A welded sheet-steel housing at a vehicle's corner holds a laser scanner, and this part joins the housing to the frame's flat end. Measured in from the vehicle's side and up from the floor, the frame has M8 threads at 40 and 115 mm, heights 140 and 233, all of them inside the scanner's open recess; the housing's 4 mm outer wall starts at 0, its 10 mm inner cheek covers 145 to 155, its lid's underside is at 385, and its walls end at height 30, 3 mm below the frame's end. Someone may step on the lid's front edge, 158 mm ahead of the frame, with 1 kN; 120 are made a year.

A step on the lid tips the housing about the lower edge of the frame's end. The upper screws stand 200 mm above that edge, so the two share 1,000 × 158/200 = 790 N, which is little for M8. The plate has to offer them a firm seat and give the thin walls something to be welded to.

So it is a flat plate of 8 mm S235, twice as thick as the outer wall. It fills the housing's rear from that wall to the cheek and from the walls' lower edge to the lid: 141 × 355 mm. Laser cutting gives outline and holes in one step.

The four holes are 9 mm, which leaves 0.5 mm round each screw to line the housing up with the panels beside it. With the scanner out, a key reaches all four from the open recess. The plate is powder coated with the finished housing.

CAD program (CadQuery, mm):

```python
"""Scanner back."""

import cadquery as cq

TOP = 400
SKIRT_Z = 30
WRAP_T = 4
CHEEK_T = 10
BACK_T = 8
SCAN_W = 155
CAP_T = 15
CAP_Z = TOP - CAP_T
CORNER_BOLT_Z = (140, 233)
SCAN_BOLTS = (40, 115)
CLEAR = {3: 3.4, 4: 4.5, 5: 5.5, 6: 6.6, 8: 9, 10: 11, 12: 13.5, 16: 17.5, 20: 22}

hand = -1
width = SCAN_W
bolts = SCAN_BOLTS

back = (
    cq.Workplane("XY")
    .moveTo(hand * (WRAP_T + width - CHEEK_T) / 2, (SKIRT_Z + CAP_Z) / 2)
    .rect(width - CHEEK_T - WRAP_T, CAP_Z - SKIRT_Z)
    .pushPoints([(hand * u, z) for u in bolts for z in CORNER_BOLT_Z])
    .circle(CLEAR[8] / 2)
    .extrude(BACK_T)
)

result = back
```
